An oil-immersed transformer's top yoke is squeezed between two long beams. This one, on the low-voltage side, also takes the thrust of the screws that press the coils.

Datum in mm: x from the centre limb, y outward from the core's mid-plane, z up from the yoke's underside.

- Yoke face with its board: y = 108.
- M20 yoke studs: x = ±575, z = 116.4.
- Six M16 pressing screws, worked from above, 5.3 kN upward each: x = ±70, ±370, ±510; y = 130.5.
- M16 tie rods from below: x = ±220, ±650; y = 145; 8 kN downward each.
- To be welded in, of mild steel: a boss threaded M16 on the lower flange at each pressing screw, 31.75 in diameter and 40 high; a 6.35 thick gusset between the flanges, 30 to either side of each tie rod.
- M20 hangers from above: x = ±590, y = 145; 4.8 kN each.
- Busbars pass underneath, up to z = 32.
- Busbar cleats seat at y = 171.5, on M12 studs to be welded in at x = ±320, z = 108.3.
- M8 earth-strap bolt on top: x = 300, y = 145.
- Tank mouth: 1,409 long.
- Oil up to 100 °C.
- 300 a year.

The beam needs a flat back for the yoke and ledges for vertical screws and rods. A stock channel gives both, so it is only sawn and drilled, in mild steel.

The 63.5 mm flanges reach from the yoke's board to the cleats' seat at y = 171.5. The channel is 152.4 mm high and starts at z = 40.2, which leaves 8 mm over the busbars.

Two pressing screws between neighbouring tie rods bend it with 5.3 kN × 150 mm = 795 N·m. Where 18 mm holes pierce both flanges the section modulus is about 59,000 mm³, so the stress is 13 MPa.

The lower flange alone would not hold the tie rods. Each pulls with 8 kN, 30.65 mm out from the web, which makes 245 N·m. Spread over some 90 mm of the 6.35 mm flange that is about 405 MPa, and mild steel yields at 235 MPa. The gussets astride each rod lead its pull into the web, and must be welded in before the screws are tightened. The screws pass freely through their 18 mm holes; the welded bosses take their thrust.

The screws' holes go through both flanges, because the screws are turned from above. The tie rods end on the lower flange and the hangers on the upper, so each has a hole only there. The cleat studs' holes are 12.1 mm, close enough to locate them for welding.

At 1,380 mm the channel runs 40 mm past the outer rods and clears the tank's mouth by 14.5 mm at each end.

The part in CadQuery (millimetres):

```python
"""Upper LV clamp. The origin is at the foot of its back, which is y = 108, z = 40.2 in the brief."""

import cadquery as cq

CLEARANCE = {4: 4.5, 5: 5.5, 6: 6.6, 8: 9, 10: 11, 12: 13.5, 16: 18, 20: 22}  # ISO 273, medium
SQUEEZE = 0.8  # flat rubber is drawn at its free thickness and sits at this share of it
SKID_H = 76.2
PAN_T = 6.35
FLOOR = SKID_H + PAN_T
LUG_X = 590
STEPS = [(215, 46), (205, 79), (190, 110), (175, 133), (155, 156), (130, 177), (100, 196), (65, 210)]  # strip width, stack depth
LIMB_PITCH, WINDOW_H = 440, 620
YOKE_H, CORE_Y = STEPS[0][0], STEPS[-1][1] / 2
FOOT_T = 19.05
SOLE_T = 12
FOOT_Z = FLOOR + SOLE_T * SQUEEZE
FOOT_TOP = FOOT_Z + FOOT_T
BOARD = 3  # pressboard between core and frame, and between the phases
CLAMP_L, CLAMP_W, CLAMP_T = 1380, 63.5, 6.35
LOW_CLAMP_H, TOP_CLAMP_H = 177.8, 152.4
CLAMP_Y = CORE_Y + BOARD
YOKE_STUD_X = 575
ROD_Y = 145
END_TIE_X = 650
HANGER = 20
STRAP_X = -300
LV_H = 560
BLOCK_X = 70
BLOCK_H = YOKE_H + 2 * BOARD - LOW_CLAMP_H  # the end rings lie one board off the yokes
END_RING_T = 19
SPACER_H = (WINDOW_H - LV_H) / 2 - BOARD - END_RING_T
PRESS_SCREW = 16
PRESS_Y = 130.5
LOW_RING_Z = FOOT_TOP + LOW_CLAMP_H + BLOCK_H
LV_Z = LOW_RING_Z + END_RING_T + SPACER_H
TOP_RING_Z = LV_Z + LV_H + SPACER_H
RING_TOP = TOP_RING_Z + END_RING_T
TOP_CLAMP_Z = RING_TOP + BLOCK_H
LINK_Z = 1105
STAR_Z = 1010
BRACE_X = 320
BRACE_STUD_HOLE = 12.1
BRACE_Z = (LINK_Z + STAR_Z) / 2
CLEAT_Z = TOP_CLAMP_Z + TOP_CLAMP_H / 2


def row(count, pitch):
    """Evenly spaced places about 0."""
    return [(k - (count - 1) / 2) * pitch for k in range(count)]


LIMB_XS = row(3, LIMB_PITCH)
TIE_XS = [-END_TIE_X, *row(2, LIMB_PITCH), END_TIE_X]
PRESS_XS = [x + dx for x in LIMB_XS for dx in (-BLOCK_X, BLOCK_X)]
TIE_HOLES, HANGER_HOLES = [(x, ROD_Y, CLEARANCE[16]) for x in TIE_XS], [(x, ROD_Y, CLEARANCE[HANGER]) for x in (-LUG_X, LUG_X)]
PRESS_HOLES = [(x, PRESS_Y, CLEARANCE[PRESS_SCREW]) for x in PRESS_XS]
STUD_HOLES = [(x, 0, CLEARANCE[20]) for x in (-YOKE_STUD_X, YOKE_STUD_X)]
BRACE_HOLES = [(x, BRACE_Z - CLEAT_Z, BRACE_STUD_HOLE) for x in (-BRACE_X, BRACE_X)]
UPPER_LV_CLAMP = TOP_CLAMP_H, TIE_HOLES + PRESS_HOLES, [*HANGER_HOLES, *PRESS_HOLES, (-STRAP_X, ROD_Y, CLEARANCE[8])], [*STUD_HOLES, *BRACE_HOLES]


def channel(height, width, wall, plane):
    """A channel's section, its back on the upright axis."""
    return (
        cq.Workplane(plane)
        .polyline([(0, 0), (width, 0), (width, wall), (wall, wall), (wall, height - wall), (width, height - wall), (width, height), (0, height)])
        .close()
    )


def yoke_clamp(height, lower, upper, web):
    """A channel along x, its back on the yoke."""
    part = channel(height, CLAMP_W, CLAMP_T, "YZ").extrude(CLAMP_L / 2, both=True)
    for z, holes in ((0, lower), (height - CLAMP_T, upper)):
        for x, y, d in holes:
            part = part.cut(cq.Workplane("XY", origin=(x, y - CLAMP_Y, z)).circle(d / 2).extrude(CLAMP_T))
    for x, z, d in web:
        part = part.cut(cq.Workplane("XZ", origin=(x, 0, height / 2 + z)).circle(d / 2).extrude(-CLAMP_T))
    return part


result = yoke_clamp(*UPPER_LV_CLAMP)
```
